On the 12 mm shaft of a stop switch, this piece holds a detent cam and a locking plate 10.8 mm apart while an M10 nut, tightened to 15 N m, clamps the stack. A 4 mm key runs through all three, its top 7.5 mm from the shaft axis, but no torque has to pass through this piece. It turns with the shaft and slides 4.5 mm inside a 21 mm hole in a fixed plate without touching it, in a closed housing, and 2,000 are wanted a year.

The hole and the key leave a narrow choice of outside diameter. At 19.05 mm, a stock bar size, there is almost 1 mm of air all round in the 21 mm hole and still about 1.5 mm of metal outside the keyway's corners.

The nut's clamp force is about 15 N m / (0.2 × 10 mm) = 7.5 kN. Over some 164 mm² of end face that is 46 MPa, so free-cutting steel 11SMnPb30 is strong enough. It is reamed to 12 mm and parted from bar, so both ends come out square to the bore.

The keyway is there only to let the long key pass. It is broached right through, 4.05 mm wide and 7.8 mm from the axis, so the piece slides on over the key. Zinc plating protects it from damp.

The model, in CadQuery:

```python
"""Cam spacer."""

import cadquery as cq

HUB_END = 35
PUSH = 4.5
LATCH = 3.5
PLAY, SEAT_BORE = 0.05, 12
KEY_W = 4
KEY_TO = 7.8
KEYWAY = KEY_W + PLAY  # D10: the hubs slide on
CAM_T = 12.7
KEEPER_T = 4.5
LOCK_T = 12.7
DOWEL_L = 18
LEDGE = HUB_END - CAM_T - PUSH
KEEPER_Z = LEDGE - KEEPER_T
LOCK_Z = KEEPER_Z + LATCH - DOWEL_L
SPACER_D, SPACER_L = 19.05, HUB_END - CAM_T - LOCK_Z - LOCK_T


keyway = cq.Workplane("XY").box(KEY_TO, KEYWAY, SPACER_L, centered=(False, True, False))

spacer = (
    cq.Workplane("XY")
    .circle(SPACER_D / 2)
    .circle(SEAT_BORE / 2)
    .extrude(SPACER_L)
    .cut(keyway)
)

result = spacer
```
